Halfway up a patrol robot, four struts carry a platform for its torso and electronics. Positions are (x, y) from the platform's centre in mm. Each strut runs in under it, 33.5 degrees off the x axis, with two M6 threads 28 apart at a radius of 250. Four torso posts with 9.8 mm spigots stand at (±172, ±125), each pulling or pressing with up to 220 N. Round the edge, soft tape seals a 3 mm gap to a cover measuring 565 × 459 inside. Weatherproof speakers at (0, ±150) sound downward and have M3 screws on a 63 square. Sensors with 19 mm noses look down at (±238, ±90), and an air sensor at (100, 150). Converter, router, media computer and hub stand at (158, 10), (−155, 0), (0, 0) and (100, −150), on M3 screws. An M25 conduit fitting enters at (132, −87). Spray comes from below; 200 a year.

A flat plate can serve as structure, floor and mounting board in one. I take 5 mm 5052, laser-cut and powder coated: thick enough to hold M3 threads directly, which saves a nut under each of 32 screws.

Strength is settled between a post and its strut. The screws lie about 39 mm from the post, so 220 N bends a strip of 54 mm, less two 6.6 mm holes, with 220 × 39 / (41 × 5² / 6) = 50 MPa, far below the roughly 190 MPa at which this sheet yields.

The outline is 559 × 453 mm, which leaves the 3 mm gap for the tape all round. The posts' spigots sit in 10 mm holes, which place the torso before it is bolted.

Under each speaker are five slots of 50 × 6 mm. They face the ground, so sound gets out and rain can't fall in. The sensors' holes are 20 mm, and the conduit fitting has 25.5 mm.

Spray from below is another matter: it passes the slots, the air sensor's open hole and the 0.5 mm round each other sensor's nose, and the plate as drawn has nothing to stop it creeping on under the speakers' frames and the sensors' cases to the electronics. Each speaker and sensor must therefore be bedded on an unbroken bead of silicone sealant round its opening before its screws are tightened. The bead can't shield the air sensor itself, which breathes through its hole: that one must be bought with a spray-proof intake.

CAD program (build123d, mm):

```python
"""Waist plate."""

import math
from build123d import *

SIDES = (-1, 1)
CORNERS = [(sx, sy) for sx in SIDES for sy in SIDES]
CLEAR = {3: 3.4, 4: 4.5, 5: 5.5, 6: 6.6, 8: 9, 10: 11}  # clearance holes, ISO 273 medium
GLAND_HOLE = 25.5
STRUT_ANGLE = 33.5
TAB_SCREW_R = 250
TAB_PITCH = 28
CONDUIT_TOP_R = 158
WAIST = [(0, 572, 466, 52), (46, 567, 461, 50), (81, 444, 340, 28), (112, 440, 336, 26)]  # height, length, width, corner
PLATE_T = 5
PLATE_INSET = 6.5
PILLARS = [(sx * 172, sy * 125) for sx, sy in CORNERS]
PILLAR_FOOT = 10
SPEAKER_Y = 150
SPEAKER_HOLES = 63
GRILLE, GRILLE_PITCH, GRILLE_COUNT, SENSOR_HOLE = (50, 6), 11, 5, 20
EAR_L = 12
UNITS = {
    "driver": ((100, 70, 34), [(x, y) for y in (-18, 18) for x in (-35, 0, 35)]),
    "converter": ((74, 74, 32), [(22, -18), (22, 18)]),
    "contactor": ((66, 56, 50), [(x, y) for x in (-20, 20) for y in (-14, 14)]),
    "fuses": ((30, 190, 28), [(0, 19 * k - 85.5) for k in range(10)]),
    "safety": ((56, 120, 45), [(x, y) for x in (-14, 14) for y in (-42, -14, 14, 42)]),
    "precharger": ((36, 40, 22), [(8, 10)]),
    "diodes": ((50, 44, 24), [(x, y) for x in (-15, 15) for y in (-11, 11)]),
    "shunt": ((70, 40, 30), [(20, 0)]),
    "computer": ((170, 96, 50), [(x, 30) for x in (-66, -33, 0, 33, 66)]),
    "inertial": ((36, 36, 18), [(0, 0)]),
    "waist converter": ((74, 110, 32), [(x, y) for x in (-22, 22) for y in (-36, 0, 36)]),
    "router": ((90, 130, 34), [(28, y) for y in (-50, -25, 0, 25, 50)]),
    "media": ((76, 110, 30), [(x, y) for x in (-24, 24) for y in (-44, -22, 0, 22, 44)]),
    "hub": ((60, 44, 20), [(x, y) for x in (-20, 0, 20) for y in (-11, 11)]),
    "air": ((34, 44, 22), [(0, 0)]),
    "drop": ((30, 30, 20), [(0, 0)]),
    "switch": ((90, 100, 26), [(x, y) for x in (-28, 28) for y in (-42, -14, 14, 42)]),
    "junction": ((70, 60, 24), [(x, y) for x in (-22, 0, 22) for y in (-15, 15)]),
}
DROP_AT = (238, 90)
DROP_SPLAY = 9
WAIST_UNITS = {
    "waist converter": [(158, 10)], "router": [(-155, 0)], "media": [(0, 0)], "hub": [(100, -150)], "air": [(100, 150)],
    "drop": [(sx * DROP_AT[0], sy * DROP_AT[1], 90 + sx * (90 + sy * DROP_SPLAY)) for sx, sy in CORNERS],
}


def sin(degrees):
    return math.sin(math.radians(degrees))


def cos(degrees):
    return math.cos(math.radians(degrees))


def square_of(pitch):
    return [(sx * pitch / 2, sy * pitch / 2) for sx, sy in CORNERS]


def ears(unit):
    """The screw holes of an electric unit."""
    (length, width, _), _ = UNITS[unit]
    return [(sx * (length + EAR_L) / 2, y) for sx in SIDES for y in ((10 - width / 2, width / 2 - 10) if width > 60 else (0,))]


def standing(units, z=0):
    """The places of a deck's electric units."""
    return {unit: [Location((x, y, z), (0, 0, sum(turn))) for x, y, *turn in places] for unit, places in units.items()}


def ears_on(units):
    return [tuple((place * Pos(*ear)).position)[:2] for unit, places in standing(units).items() for place in places for ear in ears(unit)]


def radial(sx, sy):
    """The upright plane of a strut, with x pointing outward."""
    return Rot(0, 0, math.degrees(math.atan2(sy * sin(STRUT_ANGLE), sx * cos(STRUT_ANGLE))))


CONDUIT_TOP = (CONDUIT_TOP_R * cos(STRUT_ANGLE), -CONDUIT_TOP_R * sin(STRUT_ANGLE))
STRUT_SCREWS = [tuple((radial(*c) * Pos(TAB_SCREW_R, side * TAB_PITCH / 2)).position)[:2] for c in CORNERS for side in SIDES]
SPEAKER_SCREWS = [(u, sy * SPEAKER_Y + v) for sy in SIDES for u, v in square_of(SPEAKER_HOLES)]
PLATE_SIZE = (WAIST[0][1] - 2 * PLATE_INSET, WAIST[0][2] - 2 * PLATE_INSET, WAIST[0][3] - PLATE_INSET)

with BuildPart() as plate:
    with BuildSketch():
        RectangleRounded(*PLATE_SIZE)
        with Locations(*[(0, sy * SPEAKER_Y) for sy in SIDES]), GridLocations(0, GRILLE_PITCH, 1, GRILLE_COUNT):
            SlotOverall(*GRILLE, mode=Mode.SUBTRACT)
        with Locations(*[at[:2] for unit in ("air", "drop") for at in WAIST_UNITS[unit]]):
            Circle(SENSOR_HOLE / 2, mode=Mode.SUBTRACT)
    extrude(amount=PLATE_T)
    with Locations(CONDUIT_TOP):
        Hole(GLAND_HOLE / 2)
    with Locations(*STRUT_SCREWS):
        Hole(CLEAR[6] / 2)
    with Locations(*PILLARS):
        Hole(PILLAR_FOOT / 2)
    with Locations(*SPEAKER_SCREWS, *ears_on(WAIST_UNITS)):
        Hole(3 / 2)

result = plate.part
```
